The hull of our robot carp is a plain 120 mm tube, and it needs a fuller head. This piece gives the cheeks and throat their bulge, within 180 mm across, and should add about a quarter of a kilogram of lift, no more, or the nose rides high.

Count from its front face, on the tube's axis. Ahead of it lies a foam sleeve 132 mm across. Behind, the side fins' housings begin 127 mm aft. It slides onto the tube from the front before the cap goes on. The back of the head should stay slim, with the fullness low down. It works at up to 1.8 m in fresh water, and any hollow must fill and empty by itself, without keeping air at the top. One piece.

Lift and bulk at almost no weight mean closed-cell foam, and a round head can be turned: a barrel 160 mm across and 86 mm long, with its outer edges rounded to 16 mm.

The 120 mm bore for the tube sits 13 mm above the barrel's centre. That puts 33 mm of depth under the throat, and everything more than 40 mm above the tube's axis is cut away to keep the back slim.

Solid, this shape would displace about 0.63 litres, far too much. So it is hollowed to 149 mm between end walls 11 mm thick, which leaves a 5.5 mm shell and about 0.26 litres of foam, close to the lift asked for. The hollow floods through a 5 mm hole at the bottom. Its top stays open beside the tube, where the air escapes.

The model, in CadQuery:

```python
"""Head float."""

import cadquery as cq

TUBE_D = 120
FLOAT_L = 86
FLOAT_D = 160
FLOAT_DROP = 13
FLOAT_EDGE = 16
FLOAT_TOP = 40
RELIEF_D, RELIEF_Z, DRAIN_D = 149, 11, 5  # floods, and trims the head's lift

tube = cq.Workplane("XY").circle(TUBE_D / 2).extrude(FLOAT_L)
relief = (
    cq.Workplane("XY", origin=(0, -FLOAT_DROP, RELIEF_Z))
    .circle(RELIEF_D / 2)
    .extrude(FLOAT_L - 2 * RELIEF_Z)
)
above = cq.Workplane("XY", origin=(0, FLOAT_TOP, -1)).box(
    FLOAT_D, FLOAT_D, 2 * FLOAT_L, centered=(True, False, False)
)
float_drain = (
    cq.Workplane("XZ", origin=(0, -FLOAT_DROP - FLOAT_D / 2, FLOAT_L / 2))
    .circle(DRAIN_D / 2)
    .extrude(-(FLOAT_D - RELIEF_D))
)

cheeks = (
    cq.Workplane("XY", origin=(0, -FLOAT_DROP, 0))
    .circle(FLOAT_D / 2)
    .extrude(FLOAT_L)
    .edges("%CIRCLE")
    .fillet(FLOAT_EDGE)
    .cut(tube)
    .cut(relief)
    .cut(above)
    .cut(float_drain)
)

result = cheeks
```
